Therapists run a walking trainer from a console at its back. This part is the console's housing, closed at the rear by an aluminium plate.

Datum: the middle of the plate's front face; y across, z up.
- Plate: 316 × 178 mm, corners R12, with M4 threads at y ±122, z ±66.
- Touch screen: body 196 × 122 mm, bezel 224 × 150 mm, M4 threads at y ±105, z ±55.
- Stop buttons for 22 mm holes at y ±133, z 0, with 32 mm heads, struck with up to 100 N.
- Screen and buttons reach 28 mm behind the front and need 35 mm more for plugs and leads.
- A 16 mm handle bar enters each end at z = ±55, 22 mm in front of the plate. The handles are fitted before the housing.
- Inside the housing each handle is held by a 4 mm thick angle on the plate. Its foot runs from y ±153, where it reaches to z ±64, to y ±103, where it reaches to z ±51. Its upright stands at the outer end, 40 mm high. Four M6 bolts hold each foot, at y ±117 and ±139, z ±32; their ends and nuts stand up to 14 mm in front of the plate. On the inner face of each upright two M8 heads, 8 mm high, stand in line with the handle's ends.
- Four M6 bolt heads stand 6 mm in front of the plate at y ±22, z ±32.
- The screen gives off 12 W.
- Flame rating V0; wiped with disinfectant.
- 100 a year, over several years; a mould is allowed.

A visible box with a screen opening, button holes and rounded edges suits one moulding in flame-rated PC-ABS, with 3 mm walls and 1 degree of draft. It is 70 mm deep, which leaves 42 mm behind the screen and buttons for plugs and leads, or 38 mm over the handles' angles and 36 mm over the bolt heads. Over the ends of the angles' own bolts only 28 mm are left, but these stand clear of the plugs' room: 32 mm above and below the middle of the buttons, and their nuts 13 mm outside the screen's body.

Four tapered wells run from the front almost to the plate, so short M4 × 8 screws clamp a 3 mm floor instead of squeezing the whole box. The wells pass outside the screen's bezel.

The handles are already in place when the shell goes on. Their openings are therefore slots, open toward the plate and slightly wider there. The shell slides over the bars, and the mould needs no slide for these openings. They are cut through the end walls only, 8 mm in from each end, so that wells and seats stay whole. Slots right across the shell would cut away about a third of the seat under each screw head and open the side of each well too, about 9 by 25 mm, just in front of its floor. Through the upper two a dropped screw or disinfectant could fall onto the stop buttons' contacts. Only the four 6 mm vents in the left end need a slide. The gate sits under the bezel, where its mark is hidden. Whether the front withstands repeated blows on the buttons is to be tested. So is the PC-ABS with the disinfectant in use, since some kinds crack it where screws and buttons stress it.

The model, in build123d:

```python
"""Console shell. x points to the front; x = 0 is the plate's rear face, 6 mm behind the brief's datum."""

import math
from build123d import *

DRAFT = 1
PANEL_HOLE = 22.3
CONSOLE_SIZE = (76, 316, 178)
CONSOLE_PLATE_T = 6
CONSOLE_WALL = 3
SCREEN_BODY = (196, 122)
STOP_Y = 133
HANDLE_D = 16
HANDLE_SPAN = 110
HANDLE_X = 28
CONSOLE_VENT_X, CONSOLE_VENT_Z = 49, range(-9, 46, 18)


def grid(us, vs):
    return [(u, v) for u in us for v in vs]


def both(v):
    return (-v, v)


SHELL_SCREWS, SCREEN_SCREWS = grid(both(122), both(66)), grid(both(105), both(55))
ADD = Mode.ADD
CUT = Mode.SUBTRACT


def level(axis, a, b):
    """The sketch plane from which an extrusion fills a to b."""
    return {"x": Plane.YZ.offset(min(a, b)), "y": Plane.XZ.offset(-max(a, b)), "z": Plane.XY.offset(min(a, b))}[axis]


def corner(before, at, after):
    """Start, middle and end of the arc that rounds a corner, and its turn in degrees (left is positive)."""
    a, p, b = (Vector(*q[:2]) for q in (before, at, after))
    coming, going, r = (p - a).normalized(), (b - p).normalized(), at[2] if len(at) > 2 else 0
    turn = math.atan2(coming.cross(going).Z, coming.dot(going))
    reach = r * math.tan(abs(turn) / 2)
    middle = p + (going - coming).normalized() * (r / math.cos(turn / 2) - r) if r else p
    return p - coming * reach, middle, p + going * reach, math.degrees(turn)


def outline(points):
    """The face inside corners (u, v) or (u, v, radius)."""
    arcs = [corner(points[k - 1], p, points[(k + 1) % len(points)]) for k, p in enumerate(points)]
    edges = []
    for last, (start, middle, end, _) in zip(arcs[-1:] + arcs, arcs):
        if (start - last[2]).length > 1e-6:
            edges.append(Edge.make_line(last[2], start))
        if (end - start).length > 1e-6:
            edges.append(Edge.make_three_point_arc(start, middle, end))
    return Face(Wire(edges))


def rectangle(us, vs, r=0):
    return [(us[0], vs[0], r), (us[1], vs[0], r), (us[1], vs[1], r), (us[0], vs[1], r)]


def prism(shape, a, b, axis="z", mode=ADD, taper=0):
    with BuildSketch(level(axis, a, b)) as sketch:
        add(outline(shape) if isinstance(shape, list) else shape)
    extrude(sketch.sketch, abs(b - a), taper=taper, mode=mode)


def boss(d, a, b, spots=((0, 0),), axis="z", mode=ADD):
    with BuildSketch(level(axis, a, b)) as sketch:
        with Locations(*spots):
            Circle(d / 2)
    extrude(sketch.sketch, abs(b - a), mode=mode)


def holes(d, a, b, spots=((0, 0),), axis="z"):
    boss(d, a, b, spots, axis, CUT)


def screw_wells(floor, mouth, spots, inset):
    """Tapered wells along x in a moulded skin."""
    depth = abs(mouth - floor)
    for spot in spots:
        add(Solid.make_cone(5 + inset, 5 + inset + depth / 55, depth, Plane((floor, *spot), z_dir=(mouth - floor, 0, 0))), mode=CUT)


def console_outline(inset=0):
    return rectangle(both(CONSOLE_SIZE[1] / 2 - inset), both(CONSOLE_SIZE[2] / 2 - inset), 12 - inset)


def console_skin(inset):
    with BuildPart() as part:
        prism(console_outline(inset), CONSOLE_PLATE_T, CONSOLE_SIZE[0] - inset, "x", taper=DRAFT)
        fillet(part.edges().group_by(Axis.X)[-1], 4.5 - inset)
        screw_wells(CONSOLE_PLATE_T + CONSOLE_WALL - inset, CONSOLE_SIZE[0], SHELL_SCREWS, inset)
    return part.part


outside, inside = console_skin(0), console_skin(CONSOLE_WALL)
with BuildPart() as part:
    depth, half, r = CONSOLE_SIZE[0], CONSOLE_SIZE[1] / 2, HANDLE_D / 2 + 0.5
    add(outside)
    add(inside, mode=CUT)
    holes(4.5, 0, depth, SHELL_SCREWS, "x")
    holes(6, -half, 2 * CONSOLE_WALL - half, grid([CONSOLE_VENT_X], CONSOLE_VENT_Z), "y")
    for side, z in grid(both(1), both(HANDLE_SPAN / 2)):  # through the end walls only, clear of the screw wells
        prism([(0, z - r - 1), (HANDLE_X + r, z - r, r - 0.5), (HANDLE_X + r, z + r, r - 0.5), (0, z + r + 1)], side * half, side * (half - 8), "y", CUT)
    prism(rectangle(both(SCREEN_BODY[0] / 2 + 0.5), both(SCREEN_BODY[1] / 2 + 0.5), 2), depth - CONSOLE_WALL, depth, "x", CUT)
    holes(4.5, depth - CONSOLE_WALL, depth, SCREEN_SCREWS, "x")
    holes(PANEL_HOLE, depth - CONSOLE_WALL, depth, grid(both(STOP_Y), [0]), "x")

result = part.part
```
